Two push rods raise a patient lift's boom, one on each side of a steel sleeve, and a single cross pin joins all three. The sleeve is reamed to 12 mm and reaches 43.3 mm each way from the middle. The rods' eyes have 12.2 mm bores, are 25 mm wide and are centred 56 mm from the middle; as the boom moves they turn against the sleeve, by 12° at the rods' feet and by 42° at the boom, and must stay free. They are fitted from outside, one from each side, once the pin is in the sleeve. Normally the rods share the load, but either one may push or pull with 6 kN alone. The lift uses one such pin at the rods' feet and one at the boom, so 200 are needed a year.

The hard case is one rod working alone. Its eye is centred 12.7 mm outside the sleeve, so the pin bends with 6 kN × 12.7 mm = 76 N·m. On a 12 mm pin that is 76 N·m / 168 mm³ = 452 MPa. S355 would yield; tempered 42CrMo4, at 750 MPa or more, holds. So it is turned from tempered bar and zinc-plated.

A head would stop one of the rods from sliding on from outside. Both ends are therefore alike: stepped down to M10, for a washer and a lock nut.

The bearing length is 11.97 mm in diameter, and its shoulders stand 68.8 mm from the middle, 0.3 mm beyond the eyes. The nuts tighten the washers against the shoulders instead of the eyes, which stay free to swing. Overall it is 170 mm long, with small chamfers that lead it through the sleeve.

The model, in build123d:

```python
"""Actuator pin."""

from build123d import *

PITCH = {3: 0.5, 4: 0.7, 5: 0.8, 6: 1, 8: 1.25, 10: 1.5, 12: 1.75}
RAM_PIN = ([(8.2, -85), (10, -84.1), (10, -68.8), (11.4, -68.8), (11.97, -68.3), (11.97, 68.3), (11.4, 68.8), (10, 68.8), (10, 84.1), (8.2, 85)], [])


def outline(corners):
    """A face from corners (x, y), or (x, y, radius) where it is rounded."""
    face = Face(Wire.make_polygon([c[:2] for c in corners]))
    face = face if face.normal_at().Z > 0 else Face(Wire.make_polygon([c[:2] for c in corners[::-1]]))
    for c in corners:
        if len(c) > 2:
            face = face.fillet_2d(c[2], [face.vertices().sort_by_distance(c[:2])[0]])
    return face


def half_section(outside, bore):
    inside = bore or [(0, outside[0][1]), (0, outside[-1][1])]
    return Plane.XZ * outline([(d / 2, z) for d, z in outside + inside[::-1]])


def drills(holes):
    """What those holes take away. A blind thread's core hole runs three pitches further."""
    cutters = []
    for h in holes:
        r, deep = h["d"] / 2, h["depth"]
        line = [(0, -1), (h["sink"] / 2, -1), (h["sink"] / 2, 0), (r, h["sink"] / 2 - r)] if h.get("sink") else [(0, -1), (r, -1)]
        line.append((r, deep))
        if h.get("blind") and h.get("tap"):
            r, deep = r - PITCH[h["d"]] / 2, deep + 3 * PITCH[h["d"]]
            line += [(r, h["depth"]), (r, deep)]
        line.append((0, deep + 0.6 * r * bool(h.get("blind"))))
        cutters.append(Plane(h["at"], z_dir=h["along"]).location * Solid.revolve(Plane.XZ * outline(line), 360, Axis.Z))
    return cutters


profile = RAM_PIN
holes = ()

with BuildPart() as piece:
    revolve(half_section(*profile), Axis.Z)
    if holes:
        add(drills(holes), mode=Mode.SUBTRACT)

result = piece.part
```
